This plate lies on the guitar's top, closes the wiring cavity and carries all controls, which are wired to it before it goes on. Datum: the centre line where the scale ends; x to the treble side, y toward the neck.

- Four pots, M8 bushes, at (111, -5), (120.6, -39.7), (108, -96) and (75.6, -111.8); toggle, M12, at (92, 146); jack, 9.5 mm bush, at (131, -72). Bushes are 6.5 mm long and also hold two 0.5 mm washers and a 2 mm nut.
- Cavity: 24 mm wide along pots and jack, then a 14 mm channel by (80, 31), (76, 62) and (82, 128) to a 27 mm round under the toggle.
- Pickup frames, 92 x 34.5 mm, centred at (0, 128) and (0, 31). The plate lies round three sides of the first, leaving its bass end free, and stays off the second.
- The fingerboard, 56 mm wide, ends at y = 166.5.
- The body's edge is rounded to a radius of 8 mm. In the treble cutaway it runs through (65, 169), (47, 168) and (27, 175).

Plugs are pushed in and pulled out daily, and forearms rub the edge. It must come off for repairs. 5,000 a year.

A flat plate of about 190 x 305 mm needs no mould: it is drilled and routed from white PVC sheet, which costs little to change.

The sheet is 2.3 mm thick. With two washers and the nut, the stack is 5.3 mm of the bush's 6.5 mm, so every nut gets its full thread. The top edge has a 1.4 mm bevel, cut from the same side as everything else, which is kind to the forearm and leaves 0.9 mm of upright edge.

The notch for the neck pickup's frame is open at the bass end, has 0.25 mm of room on the other three sides and stays unbevelled, so the gap looks tight. The upper edge stops at y = 166, just short of the fingerboard. Beside it, in the treble cutaway, the outline turns inward and keeps just over 8 mm from the body's edge, so the plate lies wholly on the flat of the top. Carried straight on to (39, 166), it would reach up to 4 mm past the flat, and its edge would stand up to 1 mm clear of the rounded wood. The screw there sits at (37.5, 155), clear of the bevel. The body's designer is asked to move its pilot hole there from (37.5, 159.5).

Ten countersunk 2.5 mm wood screws follow the outline and hold the plate down near the toggle and round the controls. Their holes are 2.8 mm. That allows only a little movement of the wood across its grain, which is a weakness in dry rooms.

CAD program (CadQuery, mm):

```python
"""Pickguard."""

import math

import cadquery as cq

GUARD_SCREW = (2.5, 12)
PICKUP_Y = (128, 31)
RING_L = 92
RING_W = 34.5
RING_R = 2
GUARD_T, GUARD_BEVEL, RING_GAP = 2.3, 1.4, 0.25
# In the treble cutaway the outline keeps over 8 mm from the body's edge, on the flat of the top
GUARD = [(0, 166), (15, 166), (30, 165), (39, 161.5), (50, 159), (68, 158), (88, 161), (103, 167), (111, 169), (115, 162), (110, 146), (102, 122), (98, 98), (103, 72), (116, 44),
         (132, 9), (144, -24), (149, -55), (144, -86), (130, -111), (106, -129), (79, -136), (59, -129), (51, -113), (58, -97), (76, -85), (91, -69),
         (97, -46), (91, -18), (78, 11), (60, 39), (40, 59), (12, 72), (-18, 83), (-34, 96), (-40, 115), (-41, 145), (-39, 160), (-31, 165.5), (-22, 166), (-12, 166)]
GUARD_SCREWS = [(-33, 159.5), (37.5, 155), (107.5, 162.5), (-32.5, 103), (54, 56.5), (98, 66), (99.5, -28.5), (136, -24), (135, -90), (61, -123)]
VOLUMES, POT_SPAN = [((111, -5), -74.5), ((108, -96), 206)], 36  # each with the way to its tone pot
TOGGLE = (92, 146)
JACK = (131, -72)
POT_BUSH = 8
TOGGLE_BUSH = 12
JACK_BUSH = 9.5
POT_SPOTS = [(x + span * math.cos(math.radians(way)), y + span * math.sin(math.radians(way)))
             for (x, y), way in VOLUMES for span in (0, POT_SPAN)]
PANEL_HOLES = [(POT_SPOTS, POT_BUSH + 0.2), ([TOGGLE], TOGGLE_BUSH + 0.5), ([JACK], JACK_BUSH + 0.2)]


def ring_notch():
    return (
        cq.Workplane("XY", origin=(0, PICKUP_Y[0], 0))
        .box(RING_L + 2 * RING_GAP, RING_W + 2 * RING_GAP, GUARD_T, centered=(True, True, False))
        .edges("|Z")
        .fillet(RING_R + RING_GAP)
    )


d = GUARD_SCREW[0]
guard = (
    cq.Workplane("XY")
    .spline(GUARD, periodic=True, makeWire=True)
    .extrude(GUARD_T)
    .faces(">Z")
    .edges()
    .chamfer(GUARD_BEVEL)
    .cut(ring_notch())
)
for spots, hole in PANEL_HOLES:
    guard = guard.faces(">Z").workplane(origin=(0, 0, GUARD_T)).pushPoints(spots).hole(hole)
guard = (
    guard.faces(">Z")
    .workplane(origin=(0, 0, GUARD_T))
    .pushPoints(GUARD_SCREWS)
    .cskHole(d + 0.3, 2 * d, 90)
)

result = guard
```
